To keep the air in a shaker incubator moist at up to 50 °C, two trays of 0.45 litres each hang under the chamber's ceiling and are drawn out by hand over the microplates for refilling and washing. Design the tray's body, 1,200 a year; separate 1 mm plates will close its ends, and the tray is 266 mm long over them. The back plate rises to 1.2 mm below the ceiling, to hold the tray level as it is drawn out. It slides on two level rails whose upper faces are 14 mm below the ceiling, with their inner edges 26.3 mm and their uprights 33.3 mm either side of the tray's centreline, while the tops of the microplates lie 112 mm below those faces. The uprights reach the ceiling, and each has six air slots, 34 mm long and 5 mm high, whose lower edges are 4 mm above those faces.

Water stands in this part for years, so it is 304 stainless, polished, and made from one 1 mm sheet. Laser-cut and bent four times, it has no seam along its length; only the ends need welding.

The trough is 50 mm wide, 46 mm high and 264 mm long. In it 0.45 litres stands 450,000 / (48 x 264) = 35.5 mm deep, which leaves 9.5 mm to the rim for slopping as the tray is pulled. Once more than half of it is out the tray would tip, but the back plate meets the ceiling after 1.2 mm and holds it nearly level.

A 7 mm lip along each side rests on the rails. The lips end 1.3 mm from the rails' uprights, and the walls pass the rails' edges with the same gap, so the tray slides without jamming. As the lips are at the very top, the rim lies 13 mm below the ceiling, which is 3 mm below the slots in the rails' uprights, and air can pass through them over the water. The trough's underside stays 67 mm above the microplates.

CAD program (OpenSCAD, mm):

```openscad
// Water tray's body. The origin is under the middle of the trough, with z up; the rails' upper faces are at z = 45.

$fn = 96;

T = 1;
BACK = 281;
WATER_Y = 15;
WATER_W = 50;
WATER_H = 46;
WATER_LIP = 7;

// Unit normal to the left of the way from a to b.
function left(a, b) = [a.y - b.y, b.x - a.x] / norm(b - a);

// Arc at the bend a-b-c, on the surface that lies s to the left of the points.
// The inside radius is t and the outside radius is 2 * t.
function bend(a, b, c, t, s) =
    let (
        m = left(a, b),
        n = left(b, c),
        turn = atan2(m.x * n.y - m.y * n.x, m * n),
        r = turn > 0 ? 2 * t : -t,
        centre = b + (m + n) * r / (1 + m * n),
        from = atan2(m.y, m.x),
        steps = ceil($fn * abs(turn) / 360)
    )
    [for (i = [0 : steps])
        let (angle = from + turn * i / steps)
        centre - (r - s) * [cos(angle), sin(angle)]];

// One surface of the strip, s to the left of the points.
function side(points, t, s) =
    let (last = len(points) - 1)
    concat(
        [points[0] + s * left(points[0], points[1])],
        [for (i = [1 : last - 1])
            each bend(points[i - 1], points[i], points[i + 1], t, s)],
        [points[last] + s * left(points[last - 1], points[last])]
    );

// A folded strip from start to end along y. The points follow one face; the metal lies to their left.
module bent(points, t, start, end) {
    face = side(points, t, 0);
    other = side(points, t, t);
    translate([0, end, 0])
        rotate([90, 0, 0])
            linear_extrude(end - start)
                polygon(concat(face, [for (i = [len(other) - 1 : -1 : 0]) other[i]]));
}

module water_trough() {
    x = WATER_W / 2;
    half = (BACK - WATER_Y) / 2 - T;
    bent([
        [-x - WATER_LIP, WATER_H - T],
        [-x, WATER_H - T],
        [-x, 0],
        [x, 0],
        [x, WATER_H - T],
        [x + WATER_LIP, WATER_H - T]
    ], T, -half, half);
}

water_trough();
```
